Air and lubricant hoses from the plant end at a robot's turret, on three bulkhead unions that this bracket must hold. Take as origin the midpoint between two M10 threads, 80 mm apart along x, in a flat seat on the turret; y points outward, z up. The seat ends 26 mm out. A spring cylinder swings above it, down to 20 mm over the seat and out to y = 114 mm. The hose routes put an M45 union at x = 37, y = 268 mm and two M30 unions at x = −25 and −78, y = 250 mm, all upright, with their upper nuts bearing at z = 263 mm. Allow 200 N of hose pull in any direction. Spray and scale fall on it. 120 robots a year.

The cylinder blocks the straight way up, so the bracket goes under it, up beside it and out again. One strip of S235 with two bends does this, laser cut and powder coated; a weldment would add a jig and distortion for the same shape.

The foot is 6 mm thick, which with the M10 heads stays 16 mm high under the cylinder. The upright's outer face stands at y = 185 mm, leaving 65 mm between its inner side and the cylinder. The shelf then turns outward, with holes of 45.5 and 30.5 mm for the unions.

The 130 mm wide strip is weakest in bending across its two 11 mm screw holes. A 200 N pull at the top of the outer union, in the worst direction, has a lever of 424 mm. It gives 85 N m on a section modulus of 108 × 6² / 6 = 648 mm³, or 131 MPa. S235 carries that without a rib, though the shelf will give visibly if someone leans on it.

CAD program (build123d, mm):

```python
"""Inlet bracket, in the turret's axes.

The brief's origin lies at (-430, -295, 382) here; its x and y point to -x and -y, its z to +z.
"""

import math
from typing import NamedTuple
from build123d import *

DRILL_POINT, JIG_POINT = 140, 118
PITCH = {3: 0.5, 4: 0.7, 5: 0.8, 6: 1, 8: 1.25, 10: 1.5, 12: 1.75, 16: 2, 20: 2.5, 24: 3}
CLEAR = {3: 3.4, 4: 4.5, 5: 5.5, 6: 6.6, 8: 9, 10: 11, 12: 13.5, 16: 17.5, 20: 22}
SINK = {4: 8, 5: 10, 6: 11, 8: 15, 10: 18, 12: 20, 16: 26}


def grid(us, vs):
    return [(u, v) for u in us for v in vs]


class Facing(NamedTuple):
    """A face square to an axis: the way it looks, and where it lies. Points on it are (x, y), (x, z) or (y, z)."""
    way: str
    at: float

    @property
    def out(self):
        return Vector(*(float(self.way[0] + "1") * (axis == self.way[1]) for axis in "XYZ"))

    @property
    def plane(self):
        return {"X": Plane.YZ.offset(self.at), "Y": Plane.XZ.offset(-self.at), "Z": Plane.XY.offset(self.at)}[self.way[1]]

    def sunk(self, depth):
        return Facing(self.way, self.at - depth * float(self.way[0] + "1"))

    def spot(self, point=(0, 0)):
        return Location(Plane(self.plane.from_local_coords(point), self.plane.x_dir, self.out))

    def spots(self, points):
        return [self.spot(p) for p in points]


class Screws(NamedTuple):
    """A set of screws: the side that their heads bear on, where, their size, and the metal that they clamp."""
    side: Facing
    points: list
    size: int
    length: int
    grip: float
    standard: str = "ISO4762"

    @property
    def places(self):
        return self.side.spots(self.points)

    @property
    def reach(self):
        return math.ceil(self.length - self.grip + 2 * PITCH[self.size])

    def holes(self):
        return [disc(CLEAR[self.size], p) for p in self.points]

    def clearance(self, sink=0, through=None):
        """Their holes in the piece that they clamp, counterbored by sink."""
        if sink:
            spotfaced(self.side.sunk(-sink), self.points, SINK[self.size], sink)
        drilled(self.side, self.points, CLEAR[self.size], (through or self.grip) + 0.5)

    def clearance_from_seat(self):
        seat = self.side.sunk(self.grip)
        drilled(Facing({"+": "-", "-": "+"}[seat.way[0]] + seat.way[1], seat.at), self.points, CLEAR[self.size], self.grip + 0.5)

    def notches(self, corners, depth):
        """Room for their heads, open toward the rim of a cover with these corners."""
        rim = outline(*corners).outer_wire()
        ends = [2 * rim.closest_points(Vertex(*p, 0))[0] - Vector(*p) for p in self.points]
        pocket(self.side.sunk(-depth), [slot(p, (end.X, end.Y), SINK[self.size] + 2) for p, end in zip(self.points, ends)], depth)

    def threads(self):
        tapped(self.side.sunk(self.grip), self.points, self.size, self.reach)

    def sockets(self):
        """Their tapped holes in a bought piece."""
        return [at * sleeve(0, self.size, -self.reach, 0) for at in self.side.sunk(self.grip).spots(self.points)]

    def bores(self):
        """Their holes through a bought piece."""
        return [at * sleeve(0, CLEAR[self.size], -self.grip, 0) for at in self.places]


TAIL_TOP = 380
INLET_T = 6
INLET_SCREWS = Screws(Facing("+Z", TAIL_TOP + 2 + INLET_T), grid((-470, -390), (-295,)), 10, 25, INLET_T)
UNION_THREAD, LARGE_UNION_THREAD = 30, 45  # ISO 8434-1, 22L and 35L
INLET_OUT, INLET_TOP, INLET_UNION, INLET_UNIONS = -480, 645, (-467, -563), grid((-405, -352), (-545,))
FEATURES = []  # what is cut into each piece, in order, for its programs


def note(kind, **sizes):
    FEATURES.append(dict(kind=kind, **sizes))


def outline(*corners, r=0):
    """A closed sketch through corners (u, v) or (u, v, radius). A radius that has no room is made smaller."""
    if sum(a[0] * b[1] - a[1] * b[0] for a, b in zip(corners, corners[1:] + corners[:1])) < 0:
        corners = corners[::-1]
    points, count = [Vector(*c[:2]) for c in corners], len(corners)
    runs = [points[(k + 1) % count] - points[k] for k in range(count)]
    turns = [math.radians(abs(runs[k - 1].get_angle(runs[k]))) for k in range(count)]
    backs = [(c[2] if len(c) > 2 else r) * math.tan(turn / 2) for c, turn in zip(corners, turns)]
    rooms = [min(1, (run.length - 0.2) / (backs[k] + backs[(k + 1) % count] + 1e-9)) for k, run in enumerate(runs)]
    bends = []
    for k, point in enumerate(points):
        back, into, away = backs[k] * max(0, min(rooms[k - 1], rooms[k])), runs[k - 1].normalized(), runs[k].normalized()
        bends.append([point - into * back, point + (away - into).normalized() * back * math.tan(turns[k] / 4), point + away * back] if back > 1e-3 else [point])
    edges = []
    for bend, after in zip(bends, bends[1:] + bends[:1]):
        edges += [Edge.make_three_point_arc(*bend)] if len(bend) > 1 else []
        edges.append(Edge.make_line(bend[-1], after[0]))
    return Face(Wire(edges))


def oblong(u0, u1, v0, v1, r=0):
    return outline((u0, v0), (u1, v0), (u1, v1), (u0, v1), r=r)


def disc(d, centre=(0, 0)):
    return Face(Wire.make_circle(d / 2, Plane((*centre, 0))))


def slot(start, end, width):
    way = (Vector(*end) - Vector(*start)).normalized() * (width / 2)
    a, b, side = Vector(*start), Vector(*end), Vector(-way.Y, way.X)
    return Face(Wire([Edge.make_line(a - side, b - side), Edge.make_three_point_arc(b - side, b + way, b + side), Edge.make_line(b + side, a + side), Edge.make_three_point_arc(a + side, a - way, a - side)]))


def pierced(shape, *openings):
    return Face(shape.outer_wire(), shape.inner_wires() + [o.outer_wire() for o in openings])


def prism(side, shape, height, taper=0):
    """The sketch, drawn out of that side (into it, if the height is negative)."""
    laid = side.plane * shape
    if taper:
        far = side.sunk(-height).plane * Face(shape.outer_wire().offset_2d(-abs(height) * math.tan(math.radians(taper)), Kind.INTERSECTION))
        return Solid.make_loft([laid.outer_wire(), far.outer_wire()], ruled=True)
    return Solid.extrude(laid, side.out * height)


def spun(*profile, r=0):
    """The profile (radius, z), revolved about Z."""
    return Solid.revolve(Plane.XZ * outline(*profile, r=r), 360, Axis.Z)


def sleeve(bore_d, d, z0, z1):
    return spun((bore_d / 2, z0), (d / 2, z0), (d / 2, z1), (bore_d / 2, z1))


def remove(solids):
    add(solids, mode=Mode.SUBTRACT)


def pocket(side, shapes, depth, tool=None):
    remove([prism(side, shape, -depth) for shape in shapes])
    note("pocket", side=side, shapes=shapes, depth=depth, tool=tool)


def drill_point(side, d, depth):
    return [(d / 2, -depth), (0, -depth - d / 2 / math.tan(math.radians((DRILL_POINT if side.way else JIG_POINT) / 2)))]


def drilled(side, points, d, depth, reamed=False):
    tool = spun((0, 0), (d / 2, 0), *([(d / 2, -depth), (d / 2 - 0.1, -depth), *drill_point(side, d - 0.2, depth + 2)] if reamed else drill_point(side, d, depth)))
    remove([at * tool for at in side.spots(points)])
    note("drill", side=side, points=points, d=d, depth=depth, reamed=reamed)


def spotfaced(side, points, d, depth):
    remove([at * sleeve(0, d, -depth, 0) for at in side.spots(points)])
    note("spotface", side=side, points=points, d=d, depth=depth)


def tapped(side, points, size, depth, pitch=None):
    step = pitch or PITCH[size]
    core = round((size - step) * 20) / 20
    tool = spun((0, 0), (size / 2, 0), (size / 2, -depth), (core / 2, -depth), *drill_point(side, core, depth + 2 * step))
    remove([at * tool for at in side.spots(points)])
    note("tap", side=side, points=points, size=size, depth=depth, pitch=step, core=core)


class Leaf(NamedTuple):
    """A flat of a sheet piece: the side that it is drawn on, where it lies in the piece and in the blank, and its outline there."""
    side: Facing
    bent: Location
    flat: Location
    shape: Face
    t: float


def laid_flat(place, side, shape):
    local = place.inverse() * (side.plane * shape)
    return Pos(0, 0, -local.center().Z) * local


def sheet(side, shape, t):
    """The flat that stays on the brake's table, drawn out of that side."""
    extrude(side.plane * shape, t, dir=side.out)
    leaf = Leaf(side, side.spot(), Location(), laid_flat(side.spot(), side, shape), t)
    note("sheet", leaf=leaf)
    return leaf


def flange(leaf, start, end, side, shape):
    """A flange with that outline on that side, bent from the leaf's edge between start and end; the inner radius is one thickness."""
    t, local = leaf.t, lambda point: (leaf.bent.inverse() * Pos(point)).position
    a, b = (Vector(*tuple(local(leaf.side.plane.from_local_coords(p)))[:2]) for p in (start, end))
    if leaf.shape.is_inside((a + b) / 2 + Vector(0, 0, 0.1).cross((b - a).normalized())):
        a, b = b, a
    edge, length = Location(Plane(a, b - a, (0, 0, 1))), (b - a).length
    drawn = (leaf.bent * edge).inverse() * (side.plane * shape)
    way = drawn.normal_at().cross(Vector(1, 0, 0))
    way *= math.copysign(1, way.dot(drawn.center()))
    angle = round(math.degrees(math.atan2(way.Z, way.Y)), 3)
    height = 2 * t if angle > 0 else -t
    corner = Solid.revolve(Plane.XZ * oblong(0, length, 0, t), abs(angle), Axis((0, 0, height), (math.copysign(1, angle), 0, 0)))
    allowance = math.radians(abs(angle)) * 1.38 * t
    bent = leaf.bent * edge * Pos(0, 0, height) * Rot(angle, 0, 0) * Pos(0, 0, -height)
    new = Leaf(side, bent, leaf.flat * edge * Pos(0, allowance), laid_flat(bent, side, shape), t)
    add([leaf.bent * edge * corner, bent * Solid.extrude(new.shape, (0, 0, t))])
    note("flange", leaf=new, length=length, allowance=allowance, angle=angle)
    return new


t, seat, x0, x1 = INLET_T, TAIL_TOP + 2, -495, -365
with BuildPart() as bracket:
    foot = sheet(Facing("+Z", seat), pierced(outline((x0, -272, 10), (x1, -272, 10), (x1, INLET_OUT + 2 * t), (x0, INLET_OUT + 2 * t)), *INLET_SCREWS.holes()), t)
    upright = flange(foot, (x0, INLET_OUT + 2 * t), (x1, INLET_OUT + 2 * t), Facing("-Y", INLET_OUT), oblong(x0, x1, seat + 2 * t, INLET_TOP - 2 * t))
    flange(upright, (x0, INLET_TOP - 2 * t), (x1, INLET_TOP - 2 * t), Facing("+Z", INLET_TOP),
           pierced(outline((x0, INLET_OUT - t), (x1, INLET_OUT - t), (-322, -515, 10), (-322, -575, 16), (-440, -604, 30), (-506, -604, 30), (-506, -520, 10)), disc(LARGE_UNION_THREAD + 0.5, INLET_UNION), *(disc(UNION_THREAD + 0.5, p) for p in INLET_UNIONS)))

result = bracket.part
```
